Sealed housing for a sewer crawler's wheel drives and electronics; 40 a year. Datum midway between the axles: x forward, y left, z up; mm.
- Sides, y ±57.5, as (x,z): axle carriers (±140,0), 50 spigot, six M4 on radius 33; idler pins (0,11.2), (±78,11.2), M14x1, flush 21 heads; side blocks, M5 (12.5,3), (12.5,45).
- Greased gears between |y| 35.5 and 45.5, idlers 82 across; the rear axles' bevel gears dip below z −24 between |y| 27 and 34.5, down to z −27.6.
- Lid, z 57, as (x,y): M4 (174,±50), (−174,±52.5), (−96,±52.5), (−6,±52.5), (84,±52.5); its spigot stands 3 deep in the bay with 0.15 play all round, and is the inner wall of the seal's groove.
- Rear block, x −183, as (y,z): M6 (±50,10), (±50,32); 11 lead way (0,4); valves M8x1 (±30,−16).
- Bulkhead on z −24, as (x,y): M5 (−136,±9), 6 dowels (−146,0), (−126,0); electronics M3 (75,0), (100,0), (166,0), (169,±15).
- Sonde on z −36: 10 plug (50,0), M4 (−33,0), (63,0).
- Tray inside reaches x −170 to 172.
- 0.7 bar inside at most; tether pulls 4.4 kN on the rear block; sewage outside.

Gear centres, seals and the tether's pull all meet in this piece, so I mill it from one block of 6061-T6 and hard-anodise it. A welded box would distort the bores and add seams that can leak; a casting's pattern does not pay at 40 a year.

The block is 366 × 115 × 93 mm. Its bay is 346 × 94 mm, which leaves side walls of 10.5 mm for the carriers' threads and the idler pins, and end walls of 10 mm. The corner radius of 11 mm suits a long cutter and leaves metal round the rear M6 threads, which run deeper than the end wall.

The keel is 12 mm thick, so its threads end blind. Along each side a trough goes 7 mm deeper: the idlers reach down to z −29.8 and clear its floor by 1.2 mm, and their grease stays there. A rebate 1.55 mm deep round the mouth takes a 2 mm cord. Each idler pin has its own O-ring recess.

The part in CadQuery (millimetres):

```python
"""Hull."""

import math
import cadquery as cq

WHEELBASE = 280
PITCH = {2: 0.4, 2.5: 0.45, 3: 0.5, 4: 0.7, 5: 0.8, 6: 1, 8: 1.25}
LEAD_IN = 0.5
DRILL_POINT = 140
PRESS = 0.02
CORD_DEEP = 1.55
CORD_WIDE = 2.6
THIN_DEEP = 1.15
THIN_WIDE = 2


def both(spots):
    """Each spot, and its mirror image in the second coordinate."""
    return [(u, s * v) for u, v in spots for s in (-1, 1)]


def across(spots):
    """Each spot, and its mirror image in the first coordinate."""
    return [(s * u, v) for u, v in spots for s in (-1, 1)]


def circle(r, count, start=0):
    return [(r * math.cos(a := math.radians(start + 360 * k / count)), r * math.sin(a)) for k in range(count)]


HULL_X, HULL_Y, HULL_BOTTOM, HULL_TOP, HULL_NOSE_R, BILGE = 183, 57.5, -36, 57, 8, 4
BAY_X, BAY_Y, BAY_R, BAY_FLOOR, KEEL_Y, KEEL_TOP = 173, 47, 11, -31, 24, -24
SPIGOT_PLAY = 0.15
LID_SCREWS = both([(174, 50)])
DECK_SCREWS = both([(-174, 52.5), (-96, 52.5), (-6, 52.5), (84, 52.5)])
HULL_VALVES = across([(30, -16)])  # relief and fill
SONDE_PORT = (50, 0)
SONDE_PORT_D = 10
SONDE_SCREWS = [(-33, 0), (63, 0)]
SIDE_SCREWS = [(12.5, 45), (12.5, 3)]
REAR_SCREWS = across([(50, 10), (50, 32)])
TETHER_Z = 4
LEAD_WAY = 11
MODULE = 2
AXLE_TEETH = 24
IDLER_TEETH = 39
IDLER_X = MODULE * IDLER_TEETH
IDLER_Z = math.sqrt((MODULE * (AXLE_TEETH + IDLER_TEETH) / 2) ** 2 - (WHEELBASE / 2 - IDLER_X) ** 2)
IDLERS, AXLES = [(k * IDLER_X, IDLER_Z) for k in (-1, 0, 1)], [(k * WHEELBASE / 2, 0) for k in (-1, 1)]
IDLER_THREAD = 14
IDLER_HEAD = 21
IDLER_SEAT = 54.5
FOOT_SCREWS, FOOT_DOWELS, FOOT_DOWEL_D = both([(-136, 9)]), [(-146, 0), (-126, 0)], 6
CARRIER_SPIGOT = 50
CARRIER_SCREWS = circle(33, 6)
MAIN_POSTS = both([(169, 15)])
CONVERTER_X = 133
CONVERTER_SCREWS = across([(33, 0)])
RESISTOR_AT = (75, 0)
KEEL_SCREWS = [*MAIN_POSTS, *[(CONVERTER_X + u, v) for u, v in CONVERTER_SCREWS], RESISTOR_AT]


def pocket(length, width, r, bottom, top, y=0):
    """A block with rounded upright edges, to be cut away."""
    return (
        cq.Workplane("XY", origin=(0, y, bottom))
        .box(length, width, top - bottom, centered=(True, True, False))
        .edges("|Z")
        .fillet(r)
    )


def on(face, level, spots):
    """Places on the face that looks toward "+X", "-Y" and so on, with z pointing out of it."""
    k, sign = "XYZ".index(face[1]), int(face[0] + "1")
    x_dir = (0, 1, 0) if k == 0 else (1, 0, 0)
    normal = tuple(sign * (i == k) for i in range(3))
    return [cq.Location(cq.Plane((*s[:k], level, *s[k:]), x_dir, normal)) for s in spots]


def sides(level, spots):
    return on("-Y", -level, spots) + on("+Y", level, spots)


def hole(places, wall):
    """The cutters of a round hole at each place; its wall is a row of (diameter, depth)."""
    points = [(0, -wall[0][1]), *[(d / 2, -z) for d, z in wall if d], (0, -wall[-1][1])]
    cutter = cq.Workplane("XZ").polyline(points).close().revolve(360, (0, 0, 0), (0, 1, 0)).solids().val()
    return cq.Compound.makeCompound([cutter.moved(p) for p in places])


def point(d, depth, angle=DRILL_POINT):
    return [(d, depth), (0, depth + d / 2 / math.tan(math.radians(angle / 2)))]


def drilled(places, d, depth, blind=False):
    return hole(places, [(d, 0), *(point(d, depth) if blind else [(d, depth)])])


def seat(places, d, depth, lead=LEAD_IN):
    """A bored or reamed seat with its lead-in."""
    return hole(places, [(d + 2 * lead, 0), (d, lead), (d, depth)])


def tapped(places, size, depth):
    """A blind thread, drilled 1.6 pitches deeper than it is tapped."""
    pitch = PITCH[size]
    return hole(places, [(size, 0), (size, depth), (size - pitch, depth), *point(size - pitch, depth + 1.6 * pitch)])


hull = (
    cq.Workplane("XY", origin=(0, 0, HULL_BOTTOM))
    .box(2 * HULL_X, 2 * HULL_Y, HULL_TOP - HULL_BOTTOM, centered=(True, True, False))
    .edges("|Z and >X")
    .fillet(HULL_NOSE_R)
    .faces("<Z")
    .edges()
    .chamfer(BILGE)
)

hull = hull.cut(pocket(2 * BAY_X, 2 * BAY_Y, BAY_R, KEEL_TOP, HULL_TOP))
for s in (-1, 1):  # the gear trains run in grease, in a trough each
    hull = hull.cut(pocket(2 * BAY_X, BAY_Y - KEEL_Y, BAY_R, BAY_FLOOR, KEEL_TOP, y=s * (KEEL_Y + BAY_Y) / 2))
cord = CORD_WIDE - SPIGOT_PLAY
hull = hull.cut(pocket(2 * (BAY_X + cord), 2 * (BAY_Y + cord), BAY_R + cord, HULL_TOP - CORD_DEEP, HULL_TOP))

hull = (
    hull.cut(tapped(on("+Z", HULL_TOP, LID_SCREWS + DECK_SCREWS), 4, 11.5))
    .cut(seat(sides(HULL_Y, AXLES), CARRIER_SPIGOT, HULL_Y - BAY_Y + 8))
    .cut(tapped(sides(HULL_Y, [(x + u, v) for x, _ in AXLES for u, v in CARRIER_SCREWS]), 4, 7.7))
    .cut(drilled(sides(HULL_Y, IDLERS), IDLER_HEAD + 1, HULL_Y - IDLER_SEAT))
    .cut(drilled(sides(IDLER_SEAT, IDLERS), IDLER_THREAD + 2 * THIN_WIDE, THIN_DEEP))
    .cut(drilled(sides(IDLER_SEAT, IDLERS), IDLER_THREAD, IDLER_SEAT - BAY_Y))  # M14 x 1
    .cut(tapped(sides(HULL_Y, SIDE_SCREWS), 5, 7.4))
    .cut(tapped(on("-X", -HULL_X, REAR_SCREWS), 6, 11.6))
    .cut(drilled(on("-X", -HULL_X, [(0, TETHER_Z)]), LEAD_WAY, HULL_X - BAY_X))
    .cut(drilled(on("-X", -HULL_X, HULL_VALVES), 8, HULL_X - BAY_X))  # M8 x 1
    .cut(tapped(on("+Z", KEEL_TOP, FOOT_SCREWS), 5, 7.4))
    .cut(drilled(on("+Z", KEEL_TOP, FOOT_DOWELS), FOOT_DOWEL_D - PRESS, 7, blind=True))
    .cut(tapped(on("+Z", KEEL_TOP, KEEL_SCREWS), 3, 7))
    .cut(seat(on("-Z", HULL_BOTTOM, [SONDE_PORT]), SONDE_PORT_D, KEEL_TOP - HULL_BOTTOM))
    .cut(tapped(on("-Z", HULL_BOTTOM, SONDE_SCREWS), 4, 8.1))
)

result = hull
```
